We need the tub that carries one loaded rack of pipette tips and keeps it sterile. Origin: the rack's centre, in the plane of its feet.

- Feet: y = ±39.2 to ±39.6, x = ±7 to ±45.
- Deck: 124 × 85, z = 6.5 to 8. Two corners at one end are cut 7 mm at 45°; the rack must go in only one way round.
- Rim 114 × 81 and tips reach z = 16.
- Ribs below the feet stay within 109 × 69. Tip points, on a 99 × 63 grid, reach z = −43.8.
- A latch 12 wide, midway along each long side, reaches y = ±42.3 and z = −1.5.

Fingers must grip the rim's ends. A flat lid is heat-sealed on top, over at least 6 mm all round, and peeled by hand from a corner. Contents stay visible. Outside limit 185 × 135 × 75. Electron-beam sterilised, five years at room temperature. 200,000 a year.

The tub must be clear, light and deep, so I thermoform it from 1.0 mm PETG over a raised tool, with 3° of draft and round corners. The wall is drawn at 0.4, since the sheet thins as it stretches.

A ledge takes the rack's feet. The step above it measures 124.2 × 85.2 inside at the ledge and opens upwards, which leaves about 0.4 a side at the deck. Two corners cut at 45° key the rack. The step is 17.4 deep, so the tips end 1.4 below the lid, and the well's floor lies 2.2 below the points. Midway along each long side the ledge dips 5 mm to clear the latch. A notch at each end reaches 8.5 further out for a finger.

The flange is 165 × 120 and keeps at least 9 mm of flat seal. One corner is cut back 23 mm, so that a full-cornered lid overhangs it and can be pinched.

The part in build123d (millimetres):

```python
"""Tub. Here z = 0 is the underside of its floor; the rack's feet stand at z = 46.4."""

from math import radians, tan
from build123d import *

TUB_H, TUB_WALL, TUB_DRAFT, EDGE_R = 63.8, 0.4, 3, 1  # the formed sheet thins unevenly; the wall is drawn even
FLANGE_L, FLANGE_W, FLANGE_R = 165, 120, 12
PEEL_CORNER, PEEL_R = 23, 5  # the flange is cut back, so that one corner of the lid can be pinched
LEDGE_Z, STEP_L, STEP_W, STEP_R, STEP_KEY = 46, 125, 86, 2.5, 7
NOTCH_W, NOTCH_OUT = 8, 8.5  # finger room at each end
POCKET_TOP, POCKET_FLOOR, POCKET_DEEP = 18, 10, 5  # clears each latch
WELL_L, WELL_W, WELL_R, FLOOR_R = 115, 74, 7, 4


def flange_plan():
    with BuildSketch() as plan:
        Rectangle(FLANGE_L, FLANGE_W)
        fillet(plan.vertices().sort_by_distance((FLANGE_L, FLANGE_W))[1:], FLANGE_R)
        chamfer(plan.vertices().sort_by_distance((FLANGE_L, FLANGE_W))[0], PEEL_CORNER)
        fillet(plan.vertices().sort_by_distance((FLANGE_L, FLANGE_W))[:2], PEEL_R)
    return plan.sketch


def tub_form(inset=0):
    """The tub as a solid, with a slab on its flange; inset by the wall, it is the room inside."""
    ledge, flange = LEDGE_Z + inset, TUB_H - TUB_WALL + inset
    with BuildPart() as form:
        # Step, with keyed corners and finger notches
        with BuildSketch(Plane.XY.offset(ledge - POCKET_DEEP)) as plan:
            Rectangle(STEP_L, STEP_W)
            chamfer(plan.vertices().group_by(Axis.X)[0], STEP_KEY)
            with PolarLocations((STEP_L + NOTCH_OUT) / 2, 2):
                Trapezoid(NOTCH_W + 2 * NOTCH_OUT, NOTCH_OUT, 45, rotation=-90)
            fillet(plan.vertices(), STEP_R)
            offset(amount=-inset - POCKET_DEEP * tan(radians(TUB_DRAFT)))
        extrude(amount=flange - ledge + POCKET_DEEP, taper=-TUB_DRAFT)
        # Ledge, which dips into the latch pockets
        top, floor = (POCKET_TOP - inset) / 2, (POCKET_FLOOR - inset) / 2
        with BuildSketch(Plane.XZ.shift_origin((0, 0, ledge))) as under:
            Rectangle(FLANGE_L, 2 * POCKET_DEEP, align=(Align.CENTER, Align.MAX))
            Polygon((-top, 0), (-floor, -POCKET_DEEP), (floor, -POCKET_DEEP), (top, 0), align=None, mode=Mode.SUBTRACT)
            fillet(under.vertices().group_by(Axis.Y)[1], STEP_R - inset)
            fillet(under.vertices().group_by(Axis.Y)[-1].sort_by(Axis.X)[1:3], STEP_R + inset)
        extrude(amount=FLANGE_W, both=True, mode=Mode.SUBTRACT)
        fillet(form.edges(Select.NEW), EDGE_R - inset)
        # Well
        with BuildSketch(Plane.XY.offset(ledge)):
            RectangleRounded(WELL_L - 2 * inset, WELL_W - 2 * inset, WELL_R - inset)
        extrude(amount=-LEDGE_Z, taper=TUB_DRAFT)
        fillet(form.edges(Select.NEW), EDGE_R + inset)
        fillet(form.edges().group_by(Axis.Z)[0], FLOOR_R - inset)
        # Flange
        with BuildSketch(Plane.XY.offset(flange)):
            add(flange_plan())
        extrude(amount=TUB_WALL)
        fillet(form.faces().filter_by(Plane.XY).sort_by(Axis.Z)[-2].inner_wires()[0].edges(), EDGE_R + inset)
    return form.part


with BuildPart() as tub:
    add(tub_form())
    add(tub_form(TUB_WALL), mode=Mode.SUBTRACT)

result = tub.part
```
